Air leaves an air shower's chamber through a removable panel low in each wall, 765 m³/h a panel. u runs from the middle of the opening, v up from the floor.

- Room: u ±465, v 2 to 558. Neighbouring panels stand 10 proud of the box; keep flush.
- M4 threads in the box: u ±450 and 0, v 17 and 539, each up to 1.4 out of place.
- Two hooks on the box at u ±300 carry the unscrewed panel by its top edge, at v 550.3. Their noses are 40 wide, 1 thick, 4 off the box, and rise 5.
- A rubber seal, 12 wide and 11 high, runs round your back, 28 from the edge, and wants 20% squeeze against the box.
- Two prefilters, 395 square with rims of 18, stand side by side behind you, centred at v 278. Their upper rail needs M4 studs at u ±250, v 502; the lower one is spot welded to your back, v 46 to 80.

Fingers must stay out: a blower wheel turns 99 behind your face. Wiped with isopropanol. 240 a year.

Two things set this panel's depth: it must be flush at 10, and its seal wants a fifth of its height squeezed. With 1.2 sheet, edges folded 10 deep leave 8.8 for the 11 seal, which is 20%. The same edges stiffen the panel, 926 x 548. It is 304, laser cut, folded, and passivated after welding.

The grille is two fields of 18 x 18 holes at a pitch of 20. Each field is 350 across and lies inside the 359 that a prefilter's rim leaves open. Holes of 10 stop all but a fingertip. All 648 give 0.051 m², so the air passes at 0.213 / 0.051 = 4.2 m/s.

Six 9 mm holes sit round screw shoulders of 6 and let the panel float 1.5, more than the threads' 1.4. Two slots, 44 x 3, in the top edge drop over the hooks. The top ends at 552, which leaves 6 to lift the panel off their noses. Two 4 mm holes take the rail's studs.

The model, in CadQuery:

```python
"""Grille panel. The origin is the middle of its face, at u 0, v 278; y runs up and z into the wall."""

import cadquery as cq

DEPTH = 2000
THIN = 1.0
SKIN = 1.2
FIT = 0.2
BASE_T = 2
FRAME_D = 70
BAY_Y = (DEPTH / 2 - FRAME_D) / 2
LOW_SEAM = 555  # height of the seam over this panel
SEAM_GAP, LIFT_GAP = 2, 6  # the gap over a panel lets it be lifted off its hooks
PANEL_W, PANEL_D, SCREW_IN = 2 * (BAY_Y - SEAM_GAP), 10, 13
LOWER_H = LOW_SEAM - BASE_T - SEAM_GAP - LIFT_GAP / 2
PANEL_HOLE = 9
HOOK_PITCH = 600
HOOK_SLOT = (44, 3)
HOOK_OUT = 4
GRILLE_HOLE, GRILLE_PITCH, GRILLE_COUNT = 10, 20, (18, 18)  # one field a prefilter
PREFILTER = 395
PREFILTER_PLAY = 0.5
PREFILTER_STUDS = [(-250, -26), (250, -26)]  # the upper rail comes off these
HANDS = (-1, 1)  # left and right, or bottom and top


def folded_edge(span, run, high, t):
    """The folded edge at +x of a sheet on z = 0, with an inside radius of one thickness."""
    x = span / 2
    return (
        cq.Workplane("XZ")
        .moveTo(x - 3 * t, 0)
        .lineTo(x - 2 * t, 0)
        .tangentArcPoint((x, 2 * t), relative=False)
        .lineTo(x, high)
        .lineTo(x - t, high)
        .lineTo(x - t, 2 * t)
        .tangentArcPoint((x - 2 * t, t), relative=False)
        .lineTo(x - 3 * t, t)
        .close()
        .extrude(run / 2 - t - FIT, both=True)
    )


def tray(length, width, depth, t):
    """A sheet on z = 0 with four edges folded up and its corners relieved."""
    piece = cq.Workplane("XY").box(length - 6 * t, width - 6 * t, t, centered=(True, True, False))
    for k, (span, run) in enumerate([(length, width), (width, length)] * 2):
        piece = piece.union(folded_edge(span, run, depth, t).rotate((0, 0, 0), (0, 0, 1), 90 * k))
    reliefs = (
        cq.Workplane("XY")
        .rect(length, width, forConstruction=True)
        .vertices()
        .rect(6 * t, 6 * t)
        .extrude(3 * t, both=True)
    )
    return piece.cut(reliefs)


def holes(places, d, depth):
    return cq.Workplane("XY").pushPoints(places).circle(d / 2).extrude(depth)


def panel_screws(height):
    """Screws of a wall panel, from its middle: a column at each side, and one in the middle of top and bottom."""
    side, top = PANEL_W / 2 - SCREW_IN, height / 2 - SCREW_IN
    return [(x, s * top) for x in (-side, 0, side) for s in HANDS]


def wall_panel(height):
    slots = (
        cq.Workplane("XZ", origin=(0, height / 2, PANEL_D - HOOK_OUT - THIN - FIT + HOOK_SLOT[1] / 2))
        .pushPoints([(s * HOOK_PITCH / 2, 0) for s in HANDS])
        .slot2D(*HOOK_SLOT)
        .extrude(SKIN)
    )
    return (
        tray(PANEL_W, height, PANEL_D, SKIN)
        .cut(holes(panel_screws(height), PANEL_HOLE, SKIN))
        .cut(slots)
    )


piece = wall_panel(LOWER_H)
for s in HANDS:
    grille = (
        cq.Workplane("XY", origin=(s * PREFILTER / 2, 0, 0))
        .rarray(GRILLE_PITCH, GRILLE_PITCH, *GRILLE_COUNT)
        .circle(GRILLE_HOLE / 2)
        .extrude(SKIN)
    )
    piece = piece.cut(grille)
piece = piece.cut(holes([(x, PREFILTER / 2 + PREFILTER_PLAY - y) for x, y in PREFILTER_STUDS], 4, SKIN))

result = piece
```
